Design the seat for a battery pack in a mobile washing robot that climbs 20 degree slopes and is carried about by hand. The pack measures 200 × 90 × 130 mm, has 3 mm rounded edges and weighs 2.6 kg. It stands upright on the flat 1.5 mm aluminium floor of the robot's tub and lifts straight up through a 244 × 112 mm opening centred above it. A 25 mm webbing strap, 1.2 mm thick, goes over its top, and must be held low down on both long sides. Users change packs without tools. The yearly need is 300 pieces.

The pack must not slide on a slope, yet must lift out with one hand. A shallow open box does both. It is laser cut from 1.2 mm 5052 and its four walls are folded up, which takes no tooling.

The base is 204 × 96 mm outside. That leaves 0.8 mm at each end of the pack and 1.8 mm at each side, where the strap runs down inside the wall and leaves 0.6 mm. The pack goes in freely but must be aimed: the opening lets it stray 22 mm endways, and its rounded edges guide it in from less than 4 mm. The inside bend radius is 1.2 mm, smaller than the pack's 3 mm edges, so the pack sits flat on the base.

The walls are 45 mm high. Each long wall has a slot 30 mm long and 4 mm high, centred 28 mm up, through which half of the strap is looped. The strap then pulls the pack down into the tray. The corners stay unwelded, as the walls carry little: on 20 degrees the pack pushes with only 9 N, and with its whole 26 N if the robot is tipped on end while it is carried. Even at the top of a short wall, 26 N bends the sheet with only about 50 MPa, a quarter of the yield strength of 5052-H32. The base is spot welded to the floor.

The model, in FreeCAD:

```python
"""Battery tray."""

import FreeCAD as App
import Part
from FreeCAD import Vector

THIN = 1.2
SEAM = 0.2  # each wall stands back so far at a folded corner
TRAY = (204, 96, 45)
STRAP_W = 25
STRAP_Z = 28

BEND = 2 * THIN  # outside radius of the folds


def wall(length, distance, angle):
    """A fold and its upright wall, drawn on the -y side and turned about z by angle."""
    x, y = length / 2 - BEND, -distance + BEND
    root = Part.Face(Part.makePolygon([
        Vector(-x, y, 0), Vector(x, y, 0), Vector(x, y, THIN), Vector(-x, y, THIN), Vector(-x, y, 0),
    ]))
    fold = root.revolve(Vector(0, y, BEND), Vector(-1, 0, 0), 90)
    back = THIN + SEAM
    flange = Part.makeBox(length - 2 * back, THIN, TRAY[2] - BEND, Vector(-length / 2 + back, -distance, BEND))
    return [s.rotated(Vector(0, 0, 0), Vector(0, 0, 1), angle) for s in (fold, flange)]


length, width, height = TRAY
base = Part.makeBox(length - 2 * BEND, width - 2 * BEND, THIN, Vector(-length / 2 + BEND, -width / 2 + BEND, 0))
walls = []
for angle in (0, 180):
    walls += wall(length, width / 2, angle)
    walls += wall(width, length / 2, angle + 90)
tray = base.multiFuse(walls).removeSplitter()

# strap slots through both long walls
x, r, y = (STRAP_W + 1) / 2, 2, -width
slot = Part.Wire([
    Part.LineSegment(Vector(-x, y, STRAP_Z - r), Vector(x, y, STRAP_Z - r)).toShape(),
    Part.Arc(Vector(x, y, STRAP_Z - r), Vector(x + r, y, STRAP_Z), Vector(x, y, STRAP_Z + r)).toShape(),
    Part.LineSegment(Vector(x, y, STRAP_Z + r), Vector(-x, y, STRAP_Z + r)).toShape(),
    Part.Arc(Vector(-x, y, STRAP_Z + r), Vector(-x - r, y, STRAP_Z), Vector(-x, y, STRAP_Z - r)).toShape(),
])
tray = tray.cut(Part.Face(slot).extrude(Vector(0, 2 * width, 0)))

result = tray
Part.show(result)
```
